- The rolling element of a small swivelling front caster on a household floor robot.
- It turns on a fixed steel pin, 2 mm across, whose axis is 11 mm above the floor.
- It runs in a round pocket 24 mm across, centred on the middle of the pin; the pocket's roof is 12.3 mm above the pin.
- The head of the caster's upright swivel stem, 6.4 mm across, hangs 1.2 mm below that roof; its centre is 7 mm from the pocket's, square to the pin.
- Load: about 6 N, at 0.3 m/s, turning on the spot as the robot steers.
- Hard floor, carpet, dust, hair and some water; no grease.
- It must not mark the floor.
- Quantity: 150,000 a year.

The pin's height fixes a radius of 11 mm. A ball shape lets the roller pivot on a small contact patch as the robot steers, and it leaves 1 mm to the wall of the round pocket and 0.7 mm to the edge of the stem's head. PA6 runs dry on steel and takes the wear.

A solid 22 mm ball would sink and cool slowly in the mould. I cut the ball to 16 mm wide and core both sides, which leaves a 2.2 mm web in the middle, a rim and a hub about 5 mm across. The mould parts at the equator, so its line lies on the web's plane.

The hub reaches 11.3 mm to each side. That keeps the roller central, with about 0.5 mm of play at each end before its edge meets the round wall. The bore is 2.15 mm in the middle and widens outward with its draft, so the pin bears near the centre. At 6 N the pressure there is small.

The model, in OpenSCAD:

```openscad
// Caster roller. A ball with cored sides, about its axis z.

$fn = 180;

DRAFT = 0.6;
CASTER_R = 11;
GEAR_PIN = 2;

AXLE_R = (GEAR_PIN + 0.15) / 2;
AXLE_END = 12;
eps = 0.01;

// Profiles in r and z, revolved about the axis.

module both_sides() {
    children();
    mirror([0, 1]) children();
}

module ball() {
    intersection() {
        circle(CASTER_R);
        translate([0, -8]) square([15, 16]);
    }
}

module core() {
    polygon([[2.7, 1.1], [6.5, 1.1], [6.7, 9], [2.55, 9]]);
}

module hub() {
    polygon([[0, 7], [2.58, 7], [2.5, 11.3], [0, 11.3]]);
}

// The axle hole widens from the middle toward both ends by its draft.
module axle_hole() {
    end_r = AXLE_R + AXLE_END * tan(DRAFT);
    polygon([
        [-eps, -AXLE_END], [end_r, -AXLE_END],
        [AXLE_R, 0],
        [end_r, AXLE_END], [-eps, AXLE_END]
    ]);
}

rotate_extrude()
    difference() {
        union() {
            difference() {
                ball();
                both_sides() core();
            }
            both_sides() hub();
        }
        axle_hole();
    }
```
